We need a flat air bearing that floats about 10 µm off its guide. Eleven go into each measuring machine, 3,300 a year. The guides are lapped granite or hard-anodised aluminium.

Take the centre of the bearing face as datum. The wall that carries the pad is 20 mm from the guide. The nearest edge of a guide is 32 mm from the pad's axis. A ball on that axis pushes the pad through a hardened seat, 12.6 mm across and 6 mm high. In some places a spring stack, 12.5 mm across and 1.8 mm high, lies under the seat. A loose M3 screw comes through the wall 13 mm off the axis, to keep the pad from falling off or turning.

Air arrives at 0.4 MPa through an M5 fitting with an 8 mm body, from the side. A bought orifice, 2 mm across and 1.5 mm long, meters it. The highest load is about 450 N. If the air fails, the pad settles on the guide.

Area comes first. A 60 mm disc has 2,827 mm², so 450 N is 0.16 MPa, or 40 % of the supply. A 40 mm disc would need 0.36 MPa and have almost nothing in reserve. At 30 mm radius the pad also stays on the guide, whose edge is 32 mm away.

The disc is turned from 6061-T6 with its bearing face last, then hard-anodised and lapped, so it survives settling on the guide. It is 16 mm high, which leaves 4 mm to the wall; the seat stands 1.8 mm out where there are springs.

The back has a 12.7 mm pocket, 6 mm deep, and an M3 thread at 13 mm, opposite the air port. The port lies 5.5 mm above the face. Its 4.2 mm passage runs to the centre and keeps 2.4 mm of metal under the pocket. The fitting's flat shoulder doesn't seal on a bare round rim, which falls away by 0.27 mm across the 8 mm body, so the port has a spot face 9 mm across and 0.4 mm deep.

The orifice sits in the middle of the face. A V-groove 0.1 mm deep leads across the face to a ring of 24 mm radius, so pressure spreads over most of the pad, and a land 5.3 mm wide, inside the rim's 0.5 mm bevel, seals it.

The model, in CadQuery:

```python
"""Large pad."""

import math
import cadquery as cq

PAD_H = 16
PORT_Z = 5.5
SPOT_D, SPOT_DEPTH = 9, 0.4  # a flat for the fitting's 8 mm shoulder; the round rim falls away by 0.34 across it
PAD_SIZE = 60
SEAT_H = 6
SEAT_BORE = 12.7
LAND, GROOVE_DEPTH, GROOVE_ANGLE = 6, 0.1, 120  # the groove spreads the air as far as the land
KEEPER_OFF = 13
KEEPER_THREAD = 7
JEWEL_HOLE = 2
PITCH = 0.5  # of the keeper's M3 thread


def tan(degrees):
    return math.tan(math.radians(degrees))


rim, half = PAD_SIZE / 2, 2 * GROOVE_DEPTH * tan(GROOVE_ANGLE / 2)
width = rim - LAND

pad = (
    cq.Workplane("XZ")
    .polyline([(0, 0), (rim - 0.5, 0), (rim, 0.5), (rim, PAD_H - 2), (rim - 2, PAD_H), (0, PAD_H)])
    .close()
    .revolve(360, (0, 0), (0, 1))
)

# Seat pocket, and the keeper's thread, drilled three pitches deeper at the core size
pad = pad.faces(">Z").workplane(origin=(0, 0, 0)).hole(SEAT_BORE, SEAT_H)
pad = (
    pad.faces(">Z")
    .workplane(origin=(0, 0, 0))
    .moveTo(-KEEPER_OFF, 0)
    .cboreHole(3 - PITCH, 3, KEEPER_THREAD, KEEPER_THREAD + 3 * PITCH)
)

# M5 feed port with its spot face, and passage
spot = cq.Workplane("YZ", origin=(rim + 1, 0, PORT_Z)).circle(SPOT_D / 2).extrude(-(SPOT_DEPTH + 1))  # from 1 mm outside the rim
port = cq.Workplane("YZ", origin=(rim, 0, PORT_Z)).circle(5 / 2).extrude(-6)
passage = rim + 1.5
bore = (
    cq.Workplane("XZ", origin=(rim, 0, PORT_Z))
    .polyline([(0, 0), (0, 2.1), (-passage, 2.1), (-passage - 1.25, 0)])
    .close()
    .revolve(360, (0, 0), (1, 0))
)
pad = pad.cut(spot).cut(port).cut(bore)

# The hole for the orifice
pad = pad.cut(cq.Workplane("XY").circle(JEWEL_HOLE / 2).extrude(PORT_Z - 1.5))

# V-grooves: a loop inside the land, and a line that feeds it from the orifice
vee = [(0, GROOVE_DEPTH), (half, -GROOVE_DEPTH), (-half, -GROOVE_DEPTH)]
loop = (
    cq.Workplane("XZ")
    .polyline([(width + x, z) for x, z in vee])
    .close()
    .revolve(360, (0, 0), (0, 1))
)
line = cq.Workplane("XZ").polyline(vee).close().extrude(width, both=True)
pad = pad.cut(loop).cut(line)

result = pad
```
